A spray gun's paint needle slides through a soft packing at the rear of the paint tube. This part squeezes the packing and lets the painter take up wear. The datum is the tube's rear face.

- Tube: M7 × 0.75 female thread, 9 mm deep, then a plain 6.25 mm bore to 12.5 mm.
- Packing: 3.5 mm long, filling the bottom of that bore, so its near face lies 9 mm deep.
- Needle: 3.47 mm in diameter, sliding 3.5 mm through the part without touching it.
- The trigger's front face stands 10.75 mm behind the datum at rest. The part must end within 10 mm, and a trigger that swings forward may knock against it.
- Adjusted by spanner from the side, with the needle in place.
- Paint and ketone or ester thinner may reach it.
- Make 20,000 a year.

The packing lies just beyond the thread, so the nut needs a nose that can follow it. A plain 6 mm nose, 1.5 mm long, leads the thread and can enter the 6.25 mm bore, which gives about 1.5 mm of take-up as the packing wears.

The head is a 10 mm hexagon, 3.5 mm long. It starts 4.5 mm behind the tube, so it never bottoms before the packing is tight, and it ends 8 mm behind, 2.75 mm short of the trigger at rest.

A 3.7 mm bore clears the needle by 0.23 mm, which leaves guiding to other parts. Stainless 303 withstands the thinners and the spanner. The nut is turned from hexagon bar, so the flats need no milling.

The model, in OpenSCAD:

```openscad
// Packing nut. z runs rearward from the nose's tip, which lies 9 mm inside the tube's rear face with a new packing.

$fn = 96;

eps = 0.01;

// The size of a hexagon across its corners.
function corners(flats) = flats / cos(30);

NUT_FLATS = 10;
NUT = [
    [5.6, 0],
    [6, 0.2],
    [6, 1.5],
    [7, 2],
    [7, 13.5],
    [NUT_FLATS, 13.5],
    [corners(NUT_FLATS), 14],
    [corners(NUT_FLATS), 16.5],
    [NUT_FLATS, 17]
];
NUT_BORE = 3.7;

// A turned blank from its [diameter, z] corners.
module revolved(outline) {
    points = concat(
        [[0, outline[0][1]]],
        [for (p = outline) [p[0] / 2, p[1]]],
        [[0, outline[len(outline) - 1][1]]]
    );
    rotate_extrude()
        polygon(points);
}

module hexagon(flats) {
    cylinder(d = corners(flats), h = 120, center = true, $fn = 6);
}

module nut() {
    difference() {
        intersection() {
            revolved(NUT);
            hexagon(NUT_FLATS);
        }
        translate([0, 0, -eps])
            cylinder(d = NUT_BORE, h = NUT[len(NUT) - 1][1] + 2 * eps);
    }
}

nut();
```
